A trip latch holds the toggle of an air circuit breaker through a pair of links, and this pin is the hinge between them. The latch is 4 mm thick, stands in the middle plane and has a 6 mm bore; the links, 3 mm thick with 6.03 mm bores, lie from 2.2 to 5.2 mm on either side and must stay there. Two drive cams sweep past the hinge with their inner faces only 7.5 mm from the middle plane. When 145 kA flows, the latch's tip is held with an estimated 530 N on an arm of 30.9 mm, so the links pull on their arm of 16.3 mm with 530 x 30.9 / 16.3 = 1.0 kN; the joint swings at every opening, 10,000 times on one greasing, and 4,000 pins are made a year.

Side room governs this pin. A head 1.5 mm thick starts 5.3 mm from the middle and leaves 0.7 mm to one cam. On the other side a clip sits in a 4 mm groove, and the tail ends 0.4 mm short of the other cam.

The shank is 5.9 mm, a running fit in all three bores. Held on both sides of the latch, it is lightly loaded:

- shear: 1000 N / (2 x 27.3 mm²) = 18 MPa
- bending: at most 500 N x 3.7 mm / 20 mm³ = 93 MPa
- pressure in the latch: 1000 N / (5.9 x 4) = 42 MPa

Wear matters more than strength, as the joint slides without rolling bearings. I turn the pin from 42CrMo4, harden and temper it right through, and grind the shank smooth. No case is needed, since no needles run on it.

The model, in FreeCAD:

```python
"""Eye pin. z runs toward the tail from the head's inner face, which lies 5.3 mm from the latch's middle plane."""

import FreeCAD as App
import Part
from FreeCAD import Vector

PIN_D = 6


def spun(*corners):
    """Revolves the half section (radius, z) about z."""
    points = [Vector(r, 0, z) for r, z in corners]
    face = Part.Face(Part.makePolygon(points + points[:1]))
    return face.revolve(Vector(0, 0, 0), Vector(0, 0, 1), 360)


def stepped(start, *steps, bore=0, edge=0.4):
    """A turned bar along z from start, in steps (diameter, end), with both ends chamfered."""
    ends = [start] + [z for _, z in steps]
    rim = [(d / 2, z) for (d, _), a, b in zip(steps, ends, ends[1:]) for z in (a, b)]
    (r0, z0), (r1, z1) = rim[0], rim[-1]
    return spun((bore / 2, z0), (r0 - edge, z0), (r0, z0 + edge), *rim[1:-1], (r1, z1 - edge), (r1 - edge, z1), (bore / 2, z1))


def groove_steps(d, groove, at):
    """Steps of a bar that ends in a groove for a DIN 6799 clip."""
    wide = {2.3: 0.7, 4: 0.8, 6: 0.8, 8: 1.1, 9: 1.2}[groove]
    return (d, at), (groove, at + wide), (d, at + wide + (2 if groove >= 8 else 1))


EYE_GRIP = 5.3
d = PIN_D
grip = 2 * EYE_GRIP
groove = 4
play = 0.1

pin = stepped(-1.5, (d + 3, 0), *groove_steps(d - play, groove, grip), edge=0.3)

result = pin
Part.show(result)
```
